A ring-shaped clamp holds a trim router by its barrel, and this piece presses on the barrel from one side. Datum: router axis, x outward along the piece, heights from the clamp's closed face.

- Barrel: aluminium, R34.5.
- A channel in the clamp, 4.8 mm wide, runs from the barrel outward. It opens into a recess 24.6 mm wide, from x = 52.2 to the rim at x = 60. Both are open at the top, from height 2.5 to 10.
- Two M3 locknuts sit in the clamp with their outer faces at x = 49, 7 mm to each side of the centre line, at height 6.3.
- Required push on the barrel: 500 N, without marking it.
- The user opens it with a hex key to change routers.
- Two clamps a machine, 3,000 machines a year: 6,000 pieces.

The nuts lie beside the channel, so the piece is a T: a bar that two bolts draw inward, and a stem that carries their force to the barrel. Each bolt pulls 250 N.

The bar is 23 mm wide, 7.4 mm high and 7 mm thick. Beside the stem it bends with 250 × (7 − 2.1) = 1,225 N mm, which gives about 28 MPa at its weakened section. PBT-GF30 carries that and creeps little, so the grip lasts. Moulding suits the simple draw along the stem.

The stem is 4.2 mm wide, with 0.3 mm of play each side in the channel. Its end is hollowed to the barrel's R34.5, which spreads the push over its full height. It is 18.5 mm long, so the bar still stands 0.8 mm off the recess when the stem touches. The bar therefore presses on the barrel and not on the recess.

A slot 3.5 mm deep in the bar's back thins the thick spot where stem and bar meet.

The model, in build123d:

```python
"""Clamp wedge. Two bolts draw its bar toward the clamp, and so its stem onto the router; z runs down the stem, toward the router's axis, from the bar's inner face. The origin is at the brief's x = 53 and height 6.3."""

from build123d import *

DRAFT = 1.0
FINE_DRAFT = 0.6
BOLT_HOLE = 3.4
BARREL_D = 69  # trim router body
CLAMP_H = 10
WEDGE_STEM = 4.2
WEDGE_BAR_X = 53
WEDGE_BAR_W = 23
WEDGE_BAR_T = 7
WEDGE_BOLT_Y = 7
WEDGE_BOLT_Z = 6.3


def across_x(spots):
    return [(side * x, y) for x, y in spots for side in (1, -1)]


ON_FLOOR = (Align.CENTER, Align.CENTER, Align.MIN)


def places(spots, z=0):
    """Locations for spots (x, y) or (x, y, angle)."""
    return [Pos(spot[0], spot[1], z) * Rot(0, 0, spot[2] if len(spot) > 2 else 0) for spot in spots]


def prisms(sketch, z0, z1, draft=DRAFT):
    """The sketch's faces as drafted solids."""
    solids = []
    for face in sketch.faces():
        solid = Solid.extrude(face.moved(Pos(0, 0, z0)), (0, 0, z1 - z0))
        if draft:
            sides = [f for f in solid.faces() if abs(f.normal_at().Z) < 0.5]
            solid = solid.draft(sides, Plane((0, 0, z0), z_dir=(0, 0, z1 - z0)), draft)
        solids.append(solid)
    return solids


def pad(sketch, z0, z1, draft=DRAFT, spots=((0, 0),), mode=Mode.ADD):
    solids = prisms(sketch, z0, z1, draft)
    with Locations(*places(spots)):
        add(solids, mode=mode)


def pocket(sketch, z0, z1, draft=DRAFT, spots=((0, 0),)):
    pad(sketch, z0, z1, draft, spots, Mode.SUBTRACT)


def oblong(x0, x1, y0, y1, radius=0):
    with BuildSketch() as sketch:
        with Locations(((x0 + x1) / 2, (y0 + y1) / 2)):
            Rectangle(x1 - x0, y1 - y0)
        if radius:
            fillet(sketch.vertices(), radius)
    return sketch.sketch


def centred(width, depth, radius=0):
    return oblong(-width / 2, width / 2, -depth / 2, depth / 2, radius)


def holes(spots, d, z0, z1):
    with Locations(*places(spots, min(z0, z1))):
        Cylinder(d / 2, abs(z1 - z0), align=ON_FLOOR, mode=Mode.SUBTRACT)


height, length = 2 * (CLAMP_H - WEDGE_BOLT_Z), WEDGE_BAR_X - BARREL_D / 2
with BuildPart() as wedge:
    pad(centred(WEDGE_BAR_W, height, 1), 0, -WEDGE_BAR_T, FINE_DRAFT)
    pocket(centred(WEDGE_STEM + 2, height / 3, 1), -WEDGE_BAR_T, -WEDGE_BAR_T / 2)
    pad(centred(WEDGE_STEM, height), 0, length + 1, FINE_DRAFT)
    with Locations((0, 0, WEDGE_BAR_X)):
        Cylinder(BARREL_D / 2, 2 * height, rotation=(90, 0, 0), mode=Mode.SUBTRACT)
    holes(across_x([(WEDGE_BOLT_Y, 0)]), BOLT_HOLE, -WEDGE_BAR_T, 0)

result = wedge.part
```
